One finger of a robot hand does not swivel, and this part is its foot. It slides into a socket 29 mm square and 16 mm deep, whose front wall is only 8 mm high. The socket's rear corner on the left, seen from the front, is filled by 2.5 mm. A sprung ridge, 16 mm wide, stands 1.1 mm out of the socket's rear wall, 14 mm above its floor, and must catch the foot. The finger's bracket has a flat upright back, 0.65 mm ahead of the socket's front wall. Four 4 mm snap rivets hold it, each 6 mm from a point 34.6 mm above the socket's floor: above, below, left and right. They clamp 3.7 mm in all, of which the bracket takes 2.5 mm, and their legs spread to 4.7 mm behind. The finger's motor can load the joint with 0.4 N m. Used indoors, five a year.

Foot and post are one piece in rigid resin, printed upright, as five a year pay for no mould.

The foot is 28.7 mm square, which leaves 0.3 mm of play. One corner is cut, so it goes in only one way round. An 0.8 mm chamfer leads it in, and a notch 18 mm wide takes the ridge.

The post above is 22 mm wide. Its front is the upright face for the bracket, and its back slopes forward from the foot's full depth, so it is thickest where the finger's moment is greatest. The upper and lower rivets are 12 mm apart and share 0.4 N m as about 33 N.

The rivets leave 3.7 - 2.5 = 1.2 mm for the post. So each 4.15 mm hole is only that deep, and opens behind into a 5 mm bore where the legs can spread. A pocket from below hollows the foot.

The part in OpenSCAD (millimetres):

```openscad
// Middle base.
// The middle finger has no roll servo: its mount is riveted to this post.
// z = 0 lies 29.4 above the socket's floor, and the front faces +y.

$fn = 96;
eps = 0.01;

XL_HALF = 12;
XL_HORN = 15;
XL_RIVETS = 6;
SNUG = 0.15;
RIVET = 4;
RIVET_WEB = 1.2;
RIVET_ROOM = 5;
FINGER_BASE = 29;
FINGER_BASE_FOOT = -29.4;
FINGER_BASE_RIM = -12.5;
BASE_KEY = 2.5;  // one cut corner keys it
BASE_CHAMFER = 0.8;
TONGUE_WIDTH = 16;
TONGUE_SLIT = 1;
RIDGE = 0.78;
RIDGE_AT = FINGER_BASE_FOOT + 14;
CHANNEL_REAR = -FINGER_BASE / 2 - SNUG;  // the base lies against the front wall, so all of its play is behind it
MIDDLE_LEAD = 5.2;

half = FINGER_BASE / 2 - SNUG;
post_top = MIDDLE_LEAD + 11;
post_rear = 4;  // where the sloping back would meet the top
front_round = 2;
rear_round = 8;

function arc(centre, r, from, to, steps = 32) =
    [for (i = [0 : steps]) let (a = from + (to - from) * i / steps)
        centre + r * [cos(a), sin(a)]];

// Extrudes a (y, z) profile along x, centred.
module across_x(width) {
    rotate([90, 0, 90])
        translate([0, 0, -width / 2])
            linear_extrude(width) children();
}

// Across a finger's base: the detent's section, (y, z).
module ridge(more = 0) {
    high = 2 * SNUG + RIDGE + more;
    polygon([
        [CHANNEL_REAR, RIDGE_AT - high],
        [CHANNEL_REAR + high, RIDGE_AT],
        [CHANNEL_REAR, RIDGE_AT + 1.7 * high]
    ]);
}

module base_outline() {
    polygon([
        [-half, -half],
        [half - BASE_KEY, -half],
        [half, -half + BASE_KEY],
        [half, half],
        [-half, half]
    ]);
}

// What slides into a channel of the palm, with a notch for its tongue.
module base_plug(top) {
    difference() {
        hull() {
            translate([0, 0, FINGER_BASE_FOOT])
                linear_extrude(eps) offset(delta = -BASE_CHAMFER) base_outline();
            translate([0, 0, FINGER_BASE_FOOT + BASE_CHAMFER])
                linear_extrude(top - FINGER_BASE_FOOT - BASE_CHAMFER) base_outline();
        }
        across_x(TONGUE_WIDTH + 2 * TONGUE_SLIT) ridge(0.05);
    }
}

// The post's side view, (y, z).
module post_profile() {
    lean = atan2(post_top - FINGER_BASE_RIM, post_rear + half);
    polygon(concat(
        [[-half, FINGER_BASE_RIM], [XL_HORN, FINGER_BASE_RIM]],
        arc([XL_HORN - front_round, post_top - front_round], front_round, 0, 90),
        arc([post_rear + rear_round * tan(lean / 2), post_top - rear_round], rear_round, 90, 90 + lean)
    ));
}

module pocket() {
    translate([0, 0, FINGER_BASE_FOOT - eps])
        linear_extrude(-8 - FINGER_BASE_FOOT + eps)
            offset(r = 2) offset(delta = -2)
                translate([-9, -7]) square([18, 16]);
}

module rivet_holes() {
    for (a = [0, 90, 180, 270])
        translate([XL_RIVETS * cos(a), XL_HORN, MIDDLE_LEAD + XL_RIVETS * sin(a)])
            rotate([90, 0, 0]) {
                translate([0, 0, -eps])
                    cylinder(d = RIVET + SNUG, h = RIVET_WEB + 2 * eps);
                // room for the rivets to spread
                translate([0, 0, RIVET_WEB])
                    cylinder(d = RIVET_ROOM, h = XL_HORN - RIVET_WEB + half);
            }
}

module middle_base() {
    difference() {
        union() {
            base_plug(FINGER_BASE_RIM);
            across_x(2 * (XL_HALF - 1)) post_profile();
        }
        pocket();
        rivet_holes();
    }
}

middle_base();
```
